- Datum: centre of the pad's underside, z up.
- Sits in a rigid tray: floor flat for 127.5 x 85.3 mm, walls 0.5 mm further out, corners R2.3. A recess at the centre is Ø10 and 0.5 mm deep.
- Carries a microplate, 127.76 x 85.48 mm, whose base should sit 2 to 2.5 mm above the tray floor. Its edge flange is 1.27 mm wide or more; the skirt is 111 x 75 mm inside.
- Well bottoms start 1 mm above the plate's base and vary by 0.1 mm. Outer well centres span 99 x 63 mm. The plate can shift 0.4 mm.
- Job: cushion wells and flange together in a centrifuge, under 4.9 kN.
- Must come out by hand for washing; meets ethanol and dilute bleach, 2 to 40 °C.
- 4,000 a year.

Wells and flange sit at two heights, so the pad has two levels: a 2.2 mm border for the flange and a centre 1 mm higher for the wells. The centre is 101 x 65 mm. That reaches 1 mm past the outer well centres, stays 5 mm inside the skirt, and spreads 4.9 kN to 0.75 MPa on average. Grooves take 60% of its top, so the crests see about 1.9 MPa, and more where the spaces between wells leave some of them bare.

The outline fills the floor's flat, because the flange is narrow and needs all the rubber it can get. The corners are R16, which leaves a gap of about 6 mm for a fingernail; the plate's corners go unsupported there.

Chloroprene hardly changes volume when squeezed. Grooves 1 mm wide and 0.4 mm deep, at 1.5 mm pitch, give the crests room to spread and take up uneven wells. Their sloping flanks release from the mould.

It is transfer moulded, with the sprue in the middle of the back. A Ø8 dimple surrounds the trimmed stub, which sits over the tray's recess.

The model, in CadQuery:

```python
"""Pad."""

import math

import cadquery as cq

NEST_L, NEST_W = 128.5, 86.3  # SBS nest for an ANSI/SLAS 1 plate
FLOOR_R = 0.5
DRAFT = 0.5
PAD_L, PAD_W = NEST_L - 2 * FLOOR_R, NEST_W - 2 * FLOOR_R  # fills the flat of the floor, to lie under an ANSI/SLAS 3 flange
PAD_R, PAD_T = 16, 2.2
WELL_GAP = 1  # well bottoms above the plate's base, ANSI/SLAS 2
CENTRE_L, CENTRE_W, CENTRE_T = 101, 65, PAD_T + WELL_GAP
GROOVE_PITCH, GROOVE_W, GROOVE_DEPTH, GROOVE_FLANK = 1.5, 1, 0.4, 55
END_GROOVES, SIDE_GROOVES, BORDER_INSET = 7, 5, 2.4
CENTRE_GROOVES, CENTRE_INSET = 20, 2.6
BAND = 1.2  # plain border round the raised centre
DIMPLE_D, DIMPLE_DEPTH, PIP_D = 8, 0.4, 3  # in the back, round the trimmed sprue


def outline(length, width, radius=0, offset=0):
    """A rectangle, with rounded corners if it has a radius, grown by an offset."""
    sketch = cq.Sketch().rect(length + 2 * offset, width + 2 * offset)
    if radius:
        sketch = sketch.vertices().fillet(radius + offset).reset()
    return sketch


def groove(length, width, z, radius=0, ends_only=False):
    """A groove with sloping flanks that runs round an outline, or only beyond the raised centre's ends."""
    run = GROOVE_DEPTH / math.tan(math.radians(GROOVE_FLANK))
    outer = (
        cq.Workplane("XY", origin=(0, 0, z))
        .workplane(invert=True)
        .placeSketch(outline(length, width, radius, GROOVE_W / 2))
        .extrude(GROOVE_DEPTH, taper=90 - GROOVE_FLANK)
    )
    inner = (
        cq.Workplane("XY", origin=(0, 0, z - GROOVE_DEPTH))
        .placeSketch(outline(length, width, radius, run - GROOVE_W / 2))
        .extrude(GROOVE_DEPTH, taper=90 - GROOVE_FLANK)
    )
    ring = outer.cut(inner)
    if ends_only:
        ring = ring.cut(cq.Workplane("XY").box(CENTRE_L + 2 * BAND, PAD_W, 2 * CENTRE_T))
    return ring


pad = cq.Workplane("XY").placeSketch(outline(PAD_L, PAD_W, PAD_R)).extrude(PAD_T, taper=DRAFT)
for n in range(END_GROOVES):
    inset = BORDER_INSET + n * GROOVE_PITCH
    pad = pad.cut(
        groove(PAD_L - 2 * inset, PAD_W - 2 * inset, PAD_T, PAD_R - inset, ends_only=n >= SIDE_GROOVES)
    )

# Raised centre
centre = cq.Workplane("XY").placeSketch(outline(CENTRE_L, CENTRE_W)).extrude(CENTRE_T, taper=DRAFT)
pad = pad.union(centre)
for n in range(CENTRE_GROOVES):
    inset = CENTRE_INSET + n * GROOVE_PITCH
    pad = pad.cut(groove(CENTRE_L - 2 * inset, CENTRE_W - 2 * inset, CENTRE_T))

# Sprue dimple
dimple_run = DIMPLE_DEPTH / math.tan(math.radians(GROOVE_FLANK))
dimple = (
    cq.Workplane("XZ")
    .polyline(
        [
            (PIP_D / 2, 0),
            (DIMPLE_D / 2, 0),
            (DIMPLE_D / 2 - dimple_run, DIMPLE_DEPTH),
            (PIP_D / 2 + dimple_run, DIMPLE_DEPTH),
        ]
    )
    .close()
    .revolve(360, (0, 0, 0), (0, 1, 0))
)

result = pad.cut(dimple)
```
